- Closes the rod end of an oil cylinder on a robot, and guides and seals the rod.
- Datum: the barrel's end face; depths are measured into the barrel.
- Barrel: M65 x 1.5 thread to 17 mm deep, then a 62 mm bore from 24 to 50 mm.
- Oil enters the barrel by 7 mm holes centred 46 mm deep, which must stay open.
- Rod: 36 mm, hard chromed, 273 mm of stroke.
- A rubber bellows with a 52 mm cuff is clamped on outside.
- Pressure up to 350 bar. Dusty and hosed down outside.
- Seals wear, so a fitter must be able to unscrew it.
- 400 a year.

Iron runs well on a chromed rod, so the gland guides the rod in its own 36 mm bore and needs no bush. Ductile iron also bears the thread load. At 350 bar the oil pushes with 35 MPa × 2,001 mm² = 70 kN. Over 13 mm of thread, counting half its cylinder as metal, that is 54 MPa.

The spigot ends 34 mm deep, 8.5 mm short of the oil holes' edge. It carries an O-ring with a back-up ring. Inside, a U-cup holds the oil and a wiper at the outer end keeps dirt away. The bore, its grooves, the spigot and the thread are turned in one chucking, so they run true to each other.

A 78 mm flange meets the barrel's end. Two 6 mm blind holes in it take a pin spanner. In front, a 52 mm collar, 8 mm long, holds the bellows.

The model, in OpenSCAD:

```openscad
// Rod gland. The barrel's end face lies at z = 426, and +z points out of the barrel.

$fn = 96;
eps = 0.01;

SEAL_GROOVE = [2.5, 4];
BARREL = 80;
MOUTH = 62;
ROD = 36;
BARREL_TO = 426;
GLAND_FROM = 392;
GLAND_THREAD_FROM = 409;
GLAND_FACE = 434;
GLAND_TO = 442;
GLAND_THREAD = 65;
GLAND_COLLAR = 52;
ROD_SEAL = [46, 416, 8];  // floor diameter, start, width
WIPER = [44, 433, 6];
BACK_UP = 1.4;

GLAND_SEAL = [MOUTH - 2 * SEAL_GROOVE[0], GLAND_FROM + 3, SEAL_GROOVE[1] + BACK_UP];
GLAND_HOLES = [33, 6, 5];  // for a pin spanner: radius of the ring, diameter, depth

function reverse(points) = [for (k = [len(points) - 1 : -1 : 0]) points[k]];

function groove(radius, seal) = [
    [radius, seal[1]],
    [seal[0] / 2, seal[1]],
    [seal[0] / 2, seal[1] + seal[2]],
    [radius, seal[1] + seal[2]]
];

// Revolves a turned piece from its outside and its bore, both listed from the lower end up.
module turned(outside, inside) {
    rotate_extrude()
        polygon(concat(outside, reverse(inside)));
}

outside = concat(
    [[MOUTH / 2 - 1, GLAND_FROM],
     [MOUTH / 2 - 0.03, GLAND_FROM + 1]],
    groove(MOUTH / 2 - 0.03, GLAND_SEAL),
    [[MOUTH / 2 - 0.03, GLAND_THREAD_FROM],
     [GLAND_THREAD / 2 - 1, GLAND_THREAD_FROM],
     [GLAND_THREAD / 2, GLAND_THREAD_FROM + 1],
     [GLAND_THREAD / 2, BARREL_TO - 3],
     [GLAND_THREAD / 2 - 1.2, BARREL_TO - 3],
     [GLAND_THREAD / 2 - 1.2, BARREL_TO],
     [BARREL / 2 - 1, BARREL_TO],
     [BARREL / 2 - 1, GLAND_FACE - 1],
     [BARREL / 2 - 2, GLAND_FACE],
     [GLAND_COLLAR / 2, GLAND_FACE],
     [GLAND_COLLAR / 2, GLAND_TO - 1],
     [GLAND_COLLAR / 2 - 1, GLAND_TO]]
);

inside = concat(
    [[ROD / 2 + 1, GLAND_FROM],
     [ROD / 2, GLAND_FROM + 1]],
    groove(ROD / 2, ROD_SEAL),
    [[ROD / 2, WIPER[1]],
     [WIPER[0] / 2, WIPER[1]],
     [WIPER[0] / 2, WIPER[1] + WIPER[2]],
     [ROD / 2 + 2, WIPER[1] + WIPER[2]],
     [ROD / 2 + 2, GLAND_TO - 1],
     [ROD / 2 + 3, GLAND_TO]]
);

difference() {
    turned(outside, inside);

    for (angle = [0, 180])
        rotate([0, 0, angle])
            translate([GLAND_HOLES[0], 0, GLAND_FACE - GLAND_HOLES[2]])
                cylinder(d = GLAND_HOLES[1], h = GLAND_HOLES[2] + eps);
}
```
